A short circuit of 350 to 650 A must turn a breaker's trip bar at once. The moving half of each pole's magnet does this; 9,000 are needed a year. Measure down and back from the trip bar's axis, and sideways from the pole's centre.
- It is carried by the bar's rear face, 5.3 mm back, on two 2.5 mm rivets at axis height, 8 mm apart.
- The fixed core is a steel channel round the one current-carrying strap. It is 24.4 mm wide, spans 24 to 44 mm down, and its legs face the bar, ending 17 mm back.
- A bimetal, also 24.4 mm wide, stands between bar and core, front face 13.5 mm back; never touch it.
- The bar swings 8°. Two stops in the case, more than 12.2 mm to each side, then meet the part 22.8 mm back.
- The nearest case wall is 15.1 mm sideways.

The pull has to turn the bar through its whole swing without touching the bimetal in between. The part is therefore a channel whose legs pass outside both bimetal and core. Its inner faces are 26 mm apart, which leaves 0.8 mm on each side. As the legs slide past the core, gap and pull stay nearly constant. At 350 A, the weakest short circuit that must trip, it is ½ × 350² × 4π × 10⁻⁷ × 20 / 1.6, about 0.96 N. At a mean 34 mm below the axis that gives 33 N mm, to be tested against the latch.

At rest the leg ends are 16.8 mm back, just short of the core. The web stands 6.7 mm in front of the bimetal. Its lower edge moves 44 × sin 8° = 6.1 mm, so about 0.6 mm remains when the legs land on their stops.

DC01 is magnetic and bends well; a progressive die suits 9,000 a year, and zinc protects the 1.5 mm sheet.

CAD program (build123d, mm):

```python
"""Armature. Its legs are drawn in beside the core's, with an even pull over the stroke.

The origin is at the pole's centre and at axis height, on the bar's rear face, 5.3 mm behind the axis; y points up, z back.
"""

from build123d import *

ADD = Mode.ADD
CUT = Mode.SUBTRACT
T = 1.5
DRAFT = 1
SEAM = 62
LEG_W = 11
LEG_X = 6.7
CORE_W = 2 * LEG_X + LEG_W
CORE_L = 20
CORE_Z = 18
CORE_GAP = 0.8
ARMATURE_T = 1.5
ARMATURE_LEG = 11.5
BAR_RIVETS = (-4, 4)


def drafted(sketch, z0, z1, mode=ADD, draft=DRAFT):
    """The sketch at z0, narrowing toward z1."""
    for face in sketch.faces():
        face = face if face.normal_at().Z > 0 else -face
        solid = extrude(face, abs(z1 - z0), taper=draft, mode=Mode.PRIVATE)
        add(Pos(Z=z0) * (solid if z1 > z0 else solid.mirror(Plane.XY)), mode=mode)


def block(x0, x1, y0, y1, z0, z1, mode=ADD, r=0, draft=DRAFT):
    with BuildSketch() as plan, Locations(((x0 + x1) / 2, (y0 + y1) / 2)):
        Rectangle(abs(x1 - x0), abs(y1 - y0))
        if r:
            fillet(plan.vertices(), r)
    drafted(plan.sketch, z0, z1, mode, draft)


def rod(points, d, lo, hi, mode=ADD, plane=Plane.XY):
    with BuildSketch(plane.offset(lo)) as plan, Locations(*points):
        Circle(d / 2)
    extrude(plan.sketch, hi - lo, dir=plane.z_dir, mode=mode)


def holes(points, d, plane=Plane.XY):
    rod(points, d, -500, 500, CUT, plane)


def slab(x0, x1, y0, y1, z0, z1, mode=ADD, r=0):
    block(x0, x1, y0, y1, z0, z1, mode, r, draft=0)


def bent(points, t, lo, hi, plane=Plane.YZ, r=None):
    """Sheet of thickness t along a middle line, with inside radius r."""
    with BuildSketch(plane.offset(lo)) as section:
        with BuildLine():
            middle = Wire(FilletPolyline(*points, radius=(r or t) + t / 2, mode=Mode.PRIVATE).edges())
            add(middle.offset_2d(t / 2, side=Side.LEFT))
        make_face()
        add(Face(middle.offset_2d(t / 2, side=Side.RIGHT)))
    extrude(section.sketch, hi - lo, dir=plane.z_dir)


def both(points):
    """A right half and its mirror image."""
    return [*points, *[(-u, v) for u, v in reversed(points)]]


def trip_plate(length, t=T):
    with BuildPart() as p:
        slab(-8, 8, -length, 4, 0, t, r=1)
        holes([(x, 0) for x in BAR_RIVETS], 2.6)
    return p.part


x, end = (CORE_W + ARMATURE_T) / 2 + CORE_GAP, SEAM - CORE_Z
with BuildPart() as p:
    add(trip_plate(end - CORE_L + 2, ARMATURE_T))  # the tongue that is riveted to the trip bar; it runs 2 mm into the channel's web
    bent(both([(x, ARMATURE_LEG), (x, ARMATURE_T / 2)]), ARMATURE_T, end - CORE_L, end, Plane.XZ, r=1)

result = p.part
```
